Close the round opening in the nose of a white radiator dial. The datum is the seat for this part, with depths counted inward.

The recess above the seat is 32.8 mm across and 1.2 mm deep. Inside it is a 30 mm hole through a ledge 1.2 mm thick, with notches 2.8 mm wide at 90° and 270°, cut outward to 32.4 mm across.

A cage fills the middle of the dial, 25.6 mm across, and comes to within 0.2 mm of the seat. Two of its bars, 12 mm wide, run outward from it at 90° and 270°, or up to 45° to either side of that. Between them the room is free down to the rounded shoulder of a steel sensor, which lies 3.3 mm below the seat at 27.6 mm across, and deeper further out.

The part goes on last, by a straight push from outside, and must not turn or rattle loose. Nothing loads it but fingers. It faces the user and the sun. The yearly number is 500,000.

With the cage only 0.2 mm below the seat, nothing may hang down in the middle. The lid is therefore a disc with a flat underside, 1.2 mm thick at its edge and domed by 0.7 mm on top. It is 32.6 mm across, which leaves 0.1 mm a side in the recess.

Two hooks at 0° and 180°, clear of the cage's bars, reach through the hole. They are 8 mm wide and 1.1 mm thick, and their barbs catch 0.4 mm under the ledge. The sensor keeps them to 2.65 mm in length, which clears it by 0.7 mm. So short a hook bends little by itself. Two arc slots, 2 mm wide and 140° long, leave a narrow rim outside them that springs and lets the hooks in.

Keys 2.5 mm wide and 0.7 mm deep stand in the notches. They stop the lid from turning and keep the hooks away from the bars.

It is moulded in ASA, which holds its white in the sun. Two small slides in the mould free the barbs.

CAD program (FreeCAD, mm):

```python
"""Lid. It lies along z, which points outward: the seat is at z = 82.5, and 0° is toward +x."""

import math
import FreeCAD as App
import Part
from FreeCAD import Vector

PLAY, FIT = 0.3, 0.1  # a side, between moulded pieces that move, and that are snapped together
SEAM_R = 27.6
NOSE_Z = 83.7
WALL = 2.4
LEDGE_R, LID_SEAT = 15, 82.5
SEAM_BREAK = 0.2
LID_R, LID_DOME, ARC_R, ARC_W, ARC_SPAN = 16.3, 0.7, 12.4, 2, 140
LID_HOOK_W, LID_HOOK_T, LID_HOOK_END, LID_BARB, LID_CATCH = 8, 1.1, 79.85, 0.5, NOSE_Z - WALL - 0.15
LID_KEY_W, LID_KEY_H = 2.5, 0.7  # keeps the hooks clear of the cage's bars

ORIGIN, Z_AXIS = Vector(0, 0, 0), Vector(0, 0, 1)


def rise(length, degrees=0.6):
    """What a draft or slope adds over a length."""
    return length * math.tan(math.radians(degrees))


def spoke(r0, r1, width, z0, z1, draft=0.6):
    """A radial bar along +x, so wide at z0, and narrowing toward z1."""
    narrow = width / 2 - rise(abs(z1 - z0), draft)
    section = Part.makePolygon([
        Vector(r0, -width / 2, z0),
        Vector(r0, width / 2, z0),
        Vector(r0, narrow, z1),
        Vector(r0, -narrow, z1),
        Vector(r0, -width / 2, z0),
    ])
    return Part.Face(section).extrude(Vector(r1 - r0, 0, 0))


def opposite(body):
    """The same body, half a turn about z."""
    return body.rotated(ORIGIN, Z_AXIS, 180)


r = LEDGE_R - FIT

# The dome is level at the axis
dome_r = LID_R - SEAM_BREAK
sphere_r = (dome_r**2 + LID_DOME**2) / (2 * LID_DOME)
dome_mid = NOSE_Z + LID_DOME - sphere_r + math.sqrt(sphere_r**2 - (dome_r / 2) ** 2)
top, edge = Vector(0, 0, NOSE_Z + LID_DOME), Vector(dome_r, 0, NOSE_Z)
dome = Part.Arc(top, Vector(dome_r / 2, 0, dome_mid), edge).toShape()
sides = Part.makePolygon([
    edge,
    Vector(LID_R, 0, NOSE_Z - SEAM_BREAK),
    Vector(LID_R, 0, LID_SEAT),
    Vector(0, 0, LID_SEAT),
    top,
])
lid = Part.Face(Part.Wire([dome] + sides.Edges)).revolve(ORIGIN, Z_AXIS, 360)

# Two arc slots; the rim outside them springs, and carries the hooks
inner, outer = ARC_R - ARC_W / 2, ARC_R + ARC_W / 2
c, s = math.cos(math.radians(ARC_SPAN / 2)), math.sin(math.radians(ARC_SPAN / 2))
cap_x, cap_y = ARC_R * c - ARC_W / 2 * s, ARC_R * s + ARC_W / 2 * c
outer_start, outer_end = Vector(outer * c, -outer * s, LID_SEAT), Vector(outer * c, outer * s, LID_SEAT)
inner_start, inner_end = Vector(inner * c, -inner * s, LID_SEAT), Vector(inner * c, inner * s, LID_SEAT)
outline = Part.Wire([
    Part.Arc(outer_start, Vector(outer, 0, LID_SEAT), outer_end).toShape(),
    Part.Arc(outer_end, Vector(cap_x, cap_y, LID_SEAT), inner_end).toShape(),
    Part.Arc(inner_end, Vector(inner, 0, LID_SEAT), inner_start).toShape(),
    Part.Arc(inner_start, Vector(cap_x, -cap_y, LID_SEAT), outer_start).toShape(),
])
slot = Part.Face(outline).extrude(Vector(0, 0, WALL))
lid = lid.cut(slot).cut(opposite(slot))

# Hooks: pieces of a ring, cut to the width of a bar
profile = Part.Face(Part.makePolygon([
    Vector(r - LID_HOOK_T, 0, LID_SEAT),
    Vector(r - LID_HOOK_T + 0.05, 0, LID_HOOK_END),
    Vector(r - 0.2, 0, LID_HOOK_END),
    Vector(r + LID_BARB, 0, LID_CATCH - 0.3),
    Vector(r + LID_BARB, 0, LID_CATCH),
    Vector(r, 0, LID_CATCH),
    Vector(r, 0, LID_SEAT),
    Vector(r - LID_HOOK_T, 0, LID_SEAT),
]))
ring = profile.rotated(ORIGIN, Z_AXIS, -30).revolve(ORIGIN, Z_AXIS, 60)
hook = ring.common(spoke(1, SEAM_R, LID_HOOK_W, LID_SEAT, LID_HOOK_END))

key = spoke(r, LID_R - PLAY, LID_KEY_W, LID_SEAT, LID_SEAT - LID_KEY_H).rotated(ORIGIN, Z_AXIS, 90)
lid = lid.multiFuse([hook, opposite(hook), key, opposite(key)]).removeSplitter()

result = lid
Part.show(result)
```
